This plate carries the electronics, under 1 kg, on top of the battery stack in a glass sphere, and must lift out by hand; 30 a year. From its centre, six M5 studs stand 60° apart on a radius of 138 mm, the first on the +x axis, a 120 × 90 mm recorder board has M3 standoffs at x = ±55, y = ±40 mm, a 40 × 100 mm power board has them at x = 91 and 121, y = ±45 mm, and a disk's chassis has M3 screws at x = ±35, y = ±64 mm. Six battery leads come up from below to plugs at x = 94 mm, spread over 65 mm along y, a 4 mm sensor lead comes up to the recorder's edge at x = -60 mm, a 30 mm wide drying bag is tied down at x = -108 mm, and two cable clips take M4 screws at (60, -95) and (-60, 95) mm.

The plate has to insulate, hold small threads and stay light. PVC sheet 6 mm thick does all three: an M3 thread gets two diameters, so no nuts are needed underneath. The outline is a 300 mm disc, which leaves about 9 mm of edge outside the stud holes.

Leads should rise beside their plugs. The gap between the two boards runs from x = 60 to 86 mm, and a slot 84 × 12 mm at x = 76 mm lies in it and spans the whole row of battery plugs. The sensor lead has its own 12 mm hole at x = -76 mm, clear of the recorder board.

Two 50 mm holes at y = ±108 mm are for the hands. Two 6 mm holes, one on each side of the drying bag, take its tie. Everything is cut through from one face, so a router makes it in one clamping; twelve M3 and two M4 threads are tapped afterwards.

CAD program (build123d, mm):

```python
"""Deck."""

from math import cos, radians, sin
from build123d import *

STUD_R = 138
PACKS = 6
LEAD_HOLE = 12
DECK_R, DECK_T = 150, 6
DECK_SLOT_X, DECK_SLOT, DECK_HOLE_X, DECK_WINDOW_Y, DECK_WINDOW = 76, (84, 12), -76, 108, 50
DRYER_X, DRYER, TIE_HOLE = -108, (30, 80, 16), 6
DECK_CLIPS_AT = [(60, -95), (-60, 95)]
BOARD_MARGIN = 5
RECORDER, POWER_BOARD, POWER_X = (120, 90), (40, 100), 106
CHASSIS_SCREWS = (70, 128)
CLEAR = {3: 3.4, 4: 4.5, 5: 5.5, 6: 6.6, 8: 9, 10: 11}
SIDES = (1, -1)


def polar(r, angle):
    return r * cos(radians(angle)), r * sin(radians(angle))


def grid(width, depth):
    return [(i * width / 2, j * depth / 2) for i in SIDES for j in SIDES]


def board_holes(size):
    return grid(size[0] - 2 * BOARD_MARGIN, size[1] - 2 * BOARD_MARGIN)


STUDS = [polar(STUD_R, k * 360 / PACKS) for k in range(PACKS)]
STANDOFFS = board_holes(RECORDER) + [(POWER_X + x, y) for x, y in board_holes(POWER_BOARD)]
DECK_THREADS = STANDOFFS + grid(*CHASSIS_SCREWS)
TIE_HOLES = [(DRYER_X + s * (DRYER[0] / 2 + 0.6), 0) for s in SIDES]

with BuildPart() as deck:
    with BuildSketch():
        Circle(DECK_R)
        with Locations((DECK_SLOT_X, 0)):
            SlotOverall(*DECK_SLOT, rotation=90, mode=Mode.SUBTRACT)
        for d, places in ((CLEAR[5], STUDS), (LEAD_HOLE, [(DECK_HOLE_X, 0)]), (DECK_WINDOW, [(0, s * DECK_WINDOW_Y) for s in SIDES]), (TIE_HOLE, TIE_HOLES), (3, DECK_THREADS), (4, DECK_CLIPS_AT)):
            with Locations(*places):
                Circle(d / 2, mode=Mode.SUBTRACT)
    extrude(amount=DECK_T)

result = deck.part
```
